- Job: holds two lenses and carries both folding sides of a pair of glasses.
- Datum: middle of the front face; x outwards, y up, z forwards.
- Lenses: 50 x 36 mm, 17 mm apart, 2 mm thick. The 120 degree V bevel, 0.5 mm high, has its crest on a 129 mm radius.
- Hinge pivots: x ±58.9, y 12.7, z -15.7. Each steel hinge seats on a plane 1.5 mm ahead of its pivot, tilting the lenses 7 degrees and splaying the open sides 3 degrees.
- Hinge anchor, sunk in that plane 0.5 mm outwards of the pivot and turned 5.5 degrees, outer end up: 3.5 mm high, 2.4 mm deep, 1.4 mm waist, 3.0 mm foot. Heel: 0.5 mm thick, to 4.4 mm outwards of the pivot.
- Nose: flanks open about 26 degrees towards the back.
- Load: 174 N·mm at each hinge.
- Width up to 145 mm; no metal visible from the front.
- Blue right through; adjustable at 60 to 70 °C; sweat.
- 5,000 a year.

The colour must go right through and an optician must be able to reshape the part warm, so it is cellulose acetate. It is milled from both sides of a hot-curved 8 mm blank; at 5,000 a year that avoids a mould.

The rims are 4 mm deep, which leaves solid edges beside the 1.7 mm wide lens groove. They narrow to about 2 mm along the bottom, with about 1.5 mm left outside the groove.

Only the places that need depth get it. The back swells 3.5 mm into nose pads and about 3 mm into lugs behind the end pieces, all within the sheet. From 3 mm deep the nose opening widens at 26 degrees, so the pads lie flat on the nose.

Each lug is cut off on the hinge's seating plane, which sets tilt and splay without any adjustment. The anchor's pocket is not milled: the hinge is sunk hot, so acetate closes round its waist and behind its foot, as drawn, and over 2 mm remains in front to hide it. Edges are rounded 0.7 mm, but 0.4 mm round the lenses at the back.

CAD program (CadQuery, mm):

```python
"""Front."""

import cadquery as cq
from math import cos, exp, hypot, radians, sin, sqrt, tan

BROW = [(0, 13.1), (8, 14.1), (16, 16.8), (24, 19.1), (34, 20.3), (48, 19.7), (63.8, 16.8)]
CHEEK = [(64.4, 9.9), (61.6, 6.3), (59.9, -1), (57, -10.2), (52, -16.2), (43, -19), (32, -19.8), (21, -17.9), (12, -11.3), (6.5, -1), (4.1, 4.1), (0, 6.1)]
EYE = [(9, 4), (11, 10.5), (19, 15.4), (32, 17.7), (46, 17.2), (55, 13.6), (58, 5), (56.2, -6), (51.5, -14.1), (43, -16.9), (32, -17.6), (21, -15.6), (12, -7.6)]
CORNER_ROUND, RIM_ROUND, EYE_ROUND = 1.5, 0.7, 0.4
BASE_CURVE, CURVE_X = 131, 15  # each rim lies on a base 4 sphere centred this far out
RIM_DEPTH = 4
BEVEL_ANGLE, BEVEL_DEPTH = 120, 0.5  # standard V bevel of a spectacle lens
NOSE_PAD = (9, 0.5, 7, 7, 3.5)  # swelling on the back: x, y, its reach in x and y, height
PAD_SPLAY, PAD_FROM = 26, 3  # from this depth on the nose opening widens, so that the pads lie flat on the nose's flanks
PAD_WAYS = [(0.4, 0.1), (1, 0), (0.9, 0.3), (0, 0.7)]  # the ways in which the last four points of the cheek move with it
LUG = (58, 12.5, 9, 8, 3.3)  # swelling behind the end piece
PIVOT, MITRE = (58.9, 12.7, -15.7), 1.5  # place in the front, and distance behind the end piece
TEMPLE_DROP = 5.5
LENS_TILT, LET_BACK = 7, 3  # the mitres tilt the lenses and splay the open temples
CAM = 1.5
CAM_PAST = 8  # the hinge's inner flat lies CAM from the pivot and leans this many degrees; the heel's seat ends where it meets the mitre
ANCHOR_X, ANCHOR_WIDE, ANCHOR = -0.5, 3.5, [(0.7, 0.8), (0.7, 1.5), (1.5, 1.9), (1.5, 2.4)]  # waist and foot as half width and depth
HEEL, HEEL_THICK, INSIDE_ROUND = 4.4, 0.5, 0.2
BOTH = LEFT, RIGHT = -1, 1
UP = cq.Vector(0, 0, 1)


def curve_z(x, y, depth):
    """Height of the right rim's sphere, so deep under the face."""
    return sqrt((BASE_CURVE - depth) ** 2 - (x - CURVE_X) ** 2 - y ** 2) - BASE_CURVE


def hinge_place(side):
    """A hinge's axes in the front, with x along its mitre."""
    return (
        cq.Location((side * PIVOT[0], PIVOT[1], PIVOT[2]))
        * cq.Location((0, 0, 0), (1, 0, 0), -LENS_TILT)
        * cq.Location((0, 0, 0), (0, 0, 1), side * TEMPLE_DROP + (180 if side == RIGHT else 0))
        * cq.Location((0, 0, 0), (0, 1, 0), LET_BACK)
    )


def both_halves(half):
    return [cq.Vector(x, y, 0) for x, y in half + [(-x, y) for x, y in half[-2::-1]]]


def chord_spacing(points):
    """Spline parameters of the points, by the chords between them."""
    spacing = [0.0]
    for a, b in zip(points, points[1:]):
        spacing.append(spacing[-1] + (b - a).Length)
    return spacing


def round_corner(curve, end, inner, turn, start, stop):
    """Round between a curve's end and the line from start to stop: the curve's parameter there, the arc, and its end on the line."""
    inward = UP.cross((stop - start).normalized())
    for _ in range(60):
        at = (end + inner) / 2
        touch = curve.positionAt(at, mode="parameter")
        centre = touch + UP.cross(curve.tangentAt(at, mode="parameter")) * (turn * CORNER_ROUND)
        if (centre - start).dot(inward) < CORNER_ROUND:
            end = at
        else:
            inner = at
    on_line = centre - inward * CORNER_ROUND
    middle = centre + (touch + on_line - centre * 2).normalized() * CORNER_ROUND
    return at, cq.Edge.makeThreePointArc(touch, middle, on_line), on_line


def front_outline(widen=0):
    """The front's outline, with the nose opening so much wider a side."""
    cheek = CHEEK[:-len(PAD_WAYS)] + [(x + widen * dx, y + widen * dy) for (x, y), (dx, dy) in zip(CHEEK[-len(PAD_WAYS):], PAD_WAYS)]
    brow_points, cheek_points = both_halves(BROW[::-1]), both_halves(cheek)
    brow_at, cheek_at = chord_spacing(brow_points), chord_spacing(both_halves(CHEEK))
    brow_edge = cq.Edge.makeSpline(brow_points, parameters=brow_at)
    cheek_edge = cq.Edge.makeSpline(cheek_points, parameters=cheek_at)

    left_end = (brow_points[-1], cheek_points[-1])
    right_end = (cheek_points[0], brow_points[0])
    brow_to, upper_left, left_top = round_corner(brow_edge, brow_at[-1], brow_at[-2], 1, *left_end)
    cheek_to, lower_left, left_bottom = round_corner(cheek_edge, cheek_at[-1], cheek_at[-2], -1, *left_end)
    cheek_from, lower_right, right_bottom = round_corner(cheek_edge, cheek_at[0], cheek_at[1], -1, *right_end)
    brow_from, upper_right, right_top = round_corner(brow_edge, brow_at[0], brow_at[1], 1, *right_end)

    return cq.Wire.assembleEdges([
        brow_edge.trim(brow_from, brow_to),
        upper_left,
        cq.Edge.makeLine(left_top, left_bottom),
        lower_left,
        cheek_edge.trim(cheek_from, cheek_to),
        lower_right,
        cq.Edge.makeLine(right_bottom, right_top),
        upper_right,
    ])


eye_edge = cq.Edge.makeSpline([cq.Vector(x, y, 0) for x, y in EYE], periodic=True)


def bevel_ring(out, rise, count=48):
    """Points round the right eye, set outward from its edge, and above the crest of the lens bevel."""
    points = []
    for i in range(count):
        at, normal = eye_edge.positionAt(i / count), UP.cross(eye_edge.tangentAt(i / count))
        crest = at + normal * BEVEL_DEPTH
        points.append(at + normal * out + cq.Vector(0, 0, curve_z(crest.x, crest.y, RIM_DEPTH / 2) + rise))
    return points


def bevel_plug(over):
    """A plug through the right eye, with the lens's V bevel round it."""
    flank = 2 * BEVEL_DEPTH * tan(radians(BEVEL_ANGLE / 2))
    rings = [bevel_ring(over - BEVEL_DEPTH, flank), bevel_ring(over + BEVEL_DEPTH, 0), bevel_ring(over - BEVEL_DEPTH, -flank)]
    ends = [[cq.Vector(p.x, p.y, z) for p in rings[0]] for z in (RIM_DEPTH, PIVOT[2])]
    edges = [
        cq.Edge.makeSpline(ring, periodic=True, parameters=[float(i) for i in range(len(ring) + 1)])
        for ring in (ends[0], *rings, ends[1])
    ]
    return cq.Solid.makeLoft([cq.Wire.assembleEdges([edge]) for edge in edges], True)


def back_z(x, y):
    """Height of the front's back, which swells into nose pads and hinge lugs."""
    swell = sum(high * exp(-((side * x - at_x) / wide) ** 2 - ((y - at_y) / long) ** 2) for at_x, at_y, wide, long, high in (NOSE_PAD, LUG) for side in BOTH)
    return curve_z(max(abs(x), CURVE_X), y, RIM_DEPTH) - swell


def front_body():
    """Rims, bridge, end pieces and nose pads between the curved face and the back, with rounded edges and lens grooves."""
    slant = BASE_CURVE * sqrt(0.5)
    face_curve = (
        cq.Workplane("XY", origin=(0, 0, -BASE_CURVE))
        .moveTo(-CURVE_X, BASE_CURVE)
        .lineTo(CURVE_X, BASE_CURVE)
        .threePointArc((CURVE_X + slant, slant), (CURVE_X + BASE_CURVE, 0))
        .lineTo(-CURVE_X - BASE_CURVE, 0)
        .threePointArc((-CURVE_X - slant, slant), (-CURVE_X, BASE_CURVE))
        .close()
        .revolve(180, (0, 0, 0), (1, 0, 0))
    )
    back = cq.Face.makeSplineApprox([[cq.Vector(x, y, back_z(x, y)) for x in range(-68, 69, 2)] for y in range(-22, 23, 2)], tol=0.005)
    eye = (
        cq.Workplane("XY", origin=(0, 0, 2 * PIVOT[2]))
        .spline(EYE, periodic=True, makeWire=True)
        .extrude(-4 * PIVOT[2])
    )

    sections = [
        front_outline(tan(radians(PAD_SPLAY)) * (past + hypot(past, 0.5)) / 2).moved(cq.Location((0, 0, -PAD_FROM - past)))
        for past in range(-4, 17)  # depths beyond the start of the pads
    ]
    body = (
        cq.Workplane(obj=cq.Solid.makeLoft(sections))
        .cut(eye)
        .cut(eye.mirror("YZ"))
        .intersect(cq.Workplane(obj=cq.Solid.extrudeLinear(back, cq.Vector(0, 0, -2 * PIVOT[2]))))
        .intersect(face_curve)
    )

    # the rims' edges lie between the walls and the skin
    walls, skin_edges = [], []
    for face in body.faces().vals():
        if abs(face.normalAt().z) < 0.6:
            walls.append(face)
        else:
            skin_edges.extend(face.Edges())
    edges = [edge for wall in walls for edge in wall.Edges() if any(edge.isSame(other) for other in skin_edges)]

    # the eyes have the smaller round at the back only
    round_eyes, round_rims = [], []
    for edge in edges:
        middle = edge.positionAt(0.5)
        at_eye = eye_edge.distance(cq.Vertex.makeVertex(abs(middle.x), middle.y, 0)) < 0.1
        at_back = middle.z < curve_z(max(abs(middle.x), CURVE_X), middle.y, RIM_DEPTH / 2)
        (round_eyes if at_eye and at_back else round_rims).append(edge)
    rounded = body.val().fillet(RIM_ROUND, round_rims).fillet(EYE_ROUND, round_eyes)

    groove = cq.Workplane(obj=bevel_plug(0))
    return cq.Workplane(obj=rounded).cut(groove).cut(groove.mirror("YZ"))


def make_anchor_seat():
    """The seat of a hinge's waisted anchor and of its heel, which lies flush in the mitre."""
    flat = (CAM - MITRE * sin(radians(CAM_PAST))) / cos(radians(CAM_PAST))
    anchor = [(ANCHOR_X + side * x, MITRE + depth) for side in (1, -1) for x, depth in ANCHOR[::side]]
    waist = cq.selectors.BoxSelector(
        (ANCHOR_X - 1, -ANCHOR_WIDE, MITRE + 0.6),
        (ANCHOR_X + 1, ANCHOR_WIDE, MITRE + 1.7),
    )
    return (
        cq.Workplane("XZ", origin=(0, ANCHOR_WIDE / 2, 0))
        .polyline([(-HEEL, 0), (flat, 0), (flat, MITRE + HEEL_THICK), *anchor, (-HEEL, MITRE + HEEL_THICK)])
        .close()
        .extrude(ANCHOR_WIDE)
        .edges("|Y")
        .edges(waist)
        .fillet(INSIDE_ROUND)
    )


front = front_body()
behind_mitre = cq.Workplane("XY", origin=(0, 0, MITRE - 50)).box(400, 400, 50, centered=(True, True, False))
for side in BOTH:
    front = front.cut(cq.Workplane(obj=behind_mitre.val().moved(hinge_place(side))))
seat = make_anchor_seat()
for side in BOTH:
    front = front.cut(cq.Workplane(obj=seat.val().moved(hinge_place(side))))  # seats of the sunk anchors

result = front
```
